Each of the four transport jacks on a 1900 kg machine hangs on a bracket: an upright back plate, and a level shelf that carries the jack's nut. We need the piece that ties the shelf to the plate from below, one on each side of the jack.

Datum is the foot of the back plate's front face, on its centreline. The shelf's underside lies 219.3 mm above it. Plate and shelf are 256 mm wide, the shelf as far as 132 mm out. The jack's axis stands 115.5 mm out. Castor and foot plate rise between the two ties and swing within 108 mm of that axis, so stay outside this circle.

On a level floor a jack carries 475 kg, and pushes the shelf up with this load. If a door sill lifts one wheel, two jacks carry everything, 950 kg each. Used indoors. Quantity: 80 a year.

This is a flat piece of 9.53 mm S235 plate, cut to outline and welded to both plate and shelf. It needs no bend and no hole.

The upright edge is 219.3 mm long and fills the whole height under the shelf. The top edge runs 130 mm out, past the jack's axis at 115.5 mm but still under the straight part of the shelf. Between them the free edge slopes, as the jack pushes the shelf up and the gusset ties it down to the plate's foot. The ends are blunt, 22 mm at the foot and 10 mm at the tip, so the welds do not end on a sharp point that would burn away.

Each gusset takes half of 950 kg, 4.7 kN. Along the line from the jack's axis to the plate's foot this makes a pull of 5.3 kN. A strip only 30 mm wide would carry it at 5300/(30 × 9.53) = 19 MPa. At 9.53 mm the plate also fits in the 20 mm between the castor's circle and the bracket's edge.

The model, in OpenSCAD:

```openscad
// Jack gusset, lying flat: x runs out from the back plate's front face, y up from its foot, z through the thickness.
// On the bracket it stands upright, with the middle of its thickness 121 mm to either side of the centreline.

$fn = 96;

PLATE = 12.7;
JACK_T = 9.53;
JACK_Z0 = 156;
JACK_Z1 = 388;

high = JACK_Z1 - PLATE - JACK_Z0;

linear_extrude(height = JACK_T)
    polygon([[0, 0], [22, 0], [130, high - 10], [130, high], [0, high]]);
```
